An operator steers a loaded stair-climbing cart by a handle that draws out of its backrest. It slides in two square sleeves, 26 mm wide inside and 124 mm long, with their axes 306 mm apart, and is clamped there by hand knobs. It needs at least 200 mm of travel and may neither fall out nor jam when pushed home. Pushed in, the hands should be at least 100 mm beyond the sleeves' ends and 100 mm to the operator's side of them. The middle of the grip takes a shell 125 mm long, with three M4 screws and a 10 mm push button, each 44 mm from the centre: two screws on the side away from the sleeves, the third and the button on the side toward them. The button screws into the handle with its thread M10 × 0.75, and its lead runs inside. A push or pull of 500 N must leave it straight. It is used in rain, and the knobs rub on it. 600 a year.

Sliding, rubbing and rain rule out paint, so the handle is one polished 304 stainless tube, bent to a U. A 25 mm tube slides in the 26 mm sleeves, and its bore takes the lead.

Each leg is cranked by 50°, which puts the grip 140 mm beyond the sleeves and 124 mm toward the operator. All bends have a 60 mm radius, so one bending tool does them. Between the two at the grip, 186 mm stays straight for the shell.

Drawn out, the grip is 372 mm from the sleeves. Each leg carries 250 N × 372 mm = 93 N m, and the 2 mm wall gives 770 mm³, so the stress is 121 MPa.

Holes for rivet nuts near each leg's end and just before its crank take stop screws. They limit the travel to 232 mm and halt the handle before the bend can wedge in the sleeve. The grip's holes are drilled in a jig after bending, so they line up with the shell.

CAD program (CadQuery, mm):

```python
"""Handle, pushed in. Origin on the backrest's hinge, in the middle of the cart; x runs along the legs toward the grip, z to the operator's side. The sleeves reach from x = 548 to 672."""

from math import cos, radians, sin
import cadquery as cq

SIDES = (-1, 1)  # near, far; widths named *_y are measured from the middle of the cart


def turned(x, z, angle, about=(0, 0)):
    """The point (x, z) turned anticlockwise and carried to about."""
    c, s = cos(radians(angle)), sin(radians(angle))
    return about[0] + x * c - z * s, about[1] + x * s + z * c


nut_hole_d = 6
guide_tube = (30, 30, 2)
stop_head_d = 7
upright = (20, 40, 2)
upright_z = 6
upright_x = (-6.5, 672)
upright_top = upright_z + upright[1] / 2
handle_d, handle_wall, handle_y, handle_r, handle_travel = 25, 2, 153, 60, 232
handle_z = upright_top + guide_tube[1] / 2
handle_x, handle_knee_x, handle_rise, handle_reach = 300, 708, 50, 162
clamp_x = (548, upright_x[1])
handle_stops = ((clamp_x[0] - handle_travel - stop_head_d / 2, 1), (clamp_x[1] + stop_head_d / 2, -1))  # a screw's head meets each end of the sleeve: place, outward or inward
grip_screw_y = 44
run_button_y = 44
grip_at = turned(handle_reach, 0, handle_rise, (handle_knee_x, handle_z))

handle_holes = [(nut_hole_d, s * grip_screw_y, 1) for s in SIDES] + [(nut_hole_d, -grip_screw_y, -1), (10, run_button_y, -1)]  # size, across, facing away from the sleeves (1) or toward them (-1); the hole of 10 is tapped M10 x 0.75


def make_handle():
    leg = [(handle_x, handle_z), (handle_knee_x, handle_z), grip_at]
    points = [cq.Vector(x, -handle_y, z) for x, z in leg] + [cq.Vector(x, handle_y, z) for x, z in reversed(leg)]
    path = cq.Wire.makePolygon(points).fillet(handle_r)
    part = (
        cq.Workplane("YZ", origin=(handle_x, -handle_y, handle_z))
        .circle(handle_d / 2)
        .circle(handle_d / 2 - handle_wall)
        .sweep(path)
    )
    for s in SIDES:
        for x, out in handle_stops:
            part = part.cut(
                cq.Workplane("XZ", origin=(x, s * (handle_y + out * handle_d / 2), handle_z))
                .circle(nut_hole_d / 2)
                .extrude(s * out * 5)
            )
    for d, y, facing in handle_holes:
        part = part.cut(
            cq.Workplane("YZ", origin=(grip_at[0] + facing * handle_d / 2, y, grip_at[1]))
            .circle(d / 2)
            .extrude(-facing * 8)
        )
    return part


result = make_handle()
```
